An underwater robot carries its lithium cells in oil at sea pressure, and this is the container. Measure from the centre of its open top.

The cell block is 367 × 197 × 79.8 mm and weighs 11.5 kg. A lid closes the top over a 2 mm rubber membrane, which needs a sealing land at least 5 mm wide inside the screws. There are sixteen M6 lid screws, at (±196, ±37), (±194, ±109), (±116, ±111) and (±39, ±111) mm. The case hangs from this lid. Under the floor, at (±104, 0), an M6 screw holds a magnet with a drop weight, 12 kg together. Allow three times the weight for crane snatch.

The room is 420 × 260 × 110 mm. It sits in sea water from 0 to 40 °C, and no screw may open a path for the oil. Make four a year.

Sea pressure is the same on both sides, so the walls are sized by screws and sealing. I mill the case from a block of acetal. It doesn't corrode, and it insulates the cells.

The 20 mm wall has to fit a 5.5 mm sealing land and, outside it, a 12 mm insert flange. With 0.5 mm between the two, that leaves 2 mm to the outer edge and gives a case of 408 × 238 × 104 mm around a cavity of 368 × 198 × 80 mm.

M6 threads cut straight into plastic would wear with service, so the case has M10 threads for steel inserts. The two under the floor sit in 1.5 mm recesses, which sink their flanges flush. Each carries 12 × 9.81 × 3 = 353 N, about 1 MPa of shear around its 12 mm of thread.

The floor is 24 mm thick, so 5.5 mm of solid plastic remains above the deepest drilling and the oil stays in.

CAD program (build123d, mm):

```python
"""Battery case."""

from build123d import *

PITCH = {3: 0.5, 4: 0.7, 5: 0.8, 6: 1, 8: 1.25, 10: 1.5, 12: 1.75}


def both(points):
    """The points and their mirror images across the X axis."""
    return [(x, side * y) for x, y in points for side in ((-1, 1) if y else (1,))]


def four(points):
    """The points and their mirror images across both axes."""
    return both([(end * x, y) for x, y in points for end in ((-1, 1) if x else (1,))])


BATTERY = (408, 238, 104)
BATTERY_WALL = 20
BATTERY_FLOOR = 24
BATTERY_LID_HOLES = four([(196, 37), (194, 109), (116, 111), (39, 111)])
INSERT_D, INSERT_L, INSERT_HEAD, INSERT_FLANGE = 10, 12, 12, 1.5  # the lid is drawn down on the inserts' flanges, which set the membrane's squeeze at a quarter
BALLAST_X = (-104, 104)
DOWN = (Align.CENTER, Align.CENTER, Align.MAX)


def spots(points, z=0, way=1):
    """Places on the level z whose own Z points up (1) or down (-1), toward the screw's head."""
    return [Pos(x, y, z) * Rot(0 if way > 0 else 180, 0, 0) for x, y in points]


def tap_drill(d, pitch):
    steps = 20 if d < 14 else 4
    return round((d - pitch) * steps) / steps


def drill(places, d, depth):
    with Locations(*places):
        Cylinder(d / 2, depth, align=DOWN, mode=Mode.SUBTRACT)


def tap(places, d, depth):
    """Blind threads; the tap drill runs three pitches further."""
    drill(places, d, depth)
    drill(places, tap_drill(d, PITCH[d]), depth + 3 * PITCH[d])


def tub(size, wall, floor):
    """An open box that hangs down from z = 0."""
    with BuildSketch() as outside:
        RectangleRounded(*size[:2], 8)
    extrude(outside.sketch, -size[2])
    with BuildSketch() as inside:
        RectangleRounded(size[0] - 2 * wall, size[1] - 2 * wall, 12)
    extrude(inside.sketch, floor - size[2], mode=Mode.SUBTRACT)


FLOOR_INSERTS = spots([(x, 0) for x in BALLAST_X], INSERT_FLANGE - BATTERY[2], -1)

with BuildPart() as case:
    tub(BATTERY, BATTERY_WALL, BATTERY_FLOOR)
    tap(spots(BATTERY_LID_HOLES) + FLOOR_INSERTS, INSERT_D, INSERT_L + 0.5)
    drill([p * Pos(0, 0, INSERT_FLANGE) for p in FLOOR_INSERTS], INSERT_HEAD + 1, INSERT_FLANGE)

result = case.part
```
